The handle of a drive tray turns on this pin, between two plastic lugs. Heights are in mm from the handle's middle.

- Lugs: from 4.6 to 6.7 above and below, bored 2.41. The upper bore has a recess 4.2 across and 0.5 deep.
- Handle: two cheeks, from 2.6 to 4.4 above and below, bored 2.5, turning 60°.
- Thin sheet lies over both bores at 6.7, so nothing may stand out.
- Worst load: 350 N across the pin, when a hand forces the open handle against its stop.
- It goes in from above in one push and must stay put in the lugs.
- 500,000 a year, indoors.

Each side carries half of the 350 N. Shear is only 175 / 4.7 = 37 MPa, but between cheek and lug the load also bends the pin: 175 N × 2.1 mm on a modulus of 1.43 mm³ is about 260 MPa. Stainless steel 304, hardened by drawing, carries that, and cold heading makes the pin without turning.

The shank is 2.44 mm in diameter. That is 0.03 more than the lugs' bores, so it grips there, and 0.06 less than the handle's, which turns freely. A light knurl under the head, not drawn, adds to the grip.

The head is 4 mm across and 0.5 high, flush in its recess, and stops the pin at the right depth. The 12.8 mm shank then ends 0.1 mm inside the lower lug's face. A taper of 0.2 mm on the radius leads it into the bores.

CAD program (CadQuery, mm):

```python
"""Pivot pin. z = 0 is the underside of its head, 6.2 above the handle's middle."""

import cadquery as cq

play = 0.2
bore_d = 2.5
pin_play = 0.06
pin_l, pin_head_d, pin_head_h = 12.8, 4, 0.5
pin_d = bore_d - pin_play
pin_profile = [(0, -pin_l), (pin_d / 2 - play, -pin_l), (pin_d / 2, 2 * play - pin_l), (pin_d / 2, 0), (pin_head_d / 2, 0),
               (pin_head_d / 2, pin_head_h - play), (pin_head_d / 2 - play, pin_head_h), (0, pin_head_h)]

# Knurled under the head, where it grips the upper lug; drawn plain
result = cq.Workplane("XZ").polyline(pin_profile).close().revolve(360, (0, 0, 0), (0, 1, 0))
```
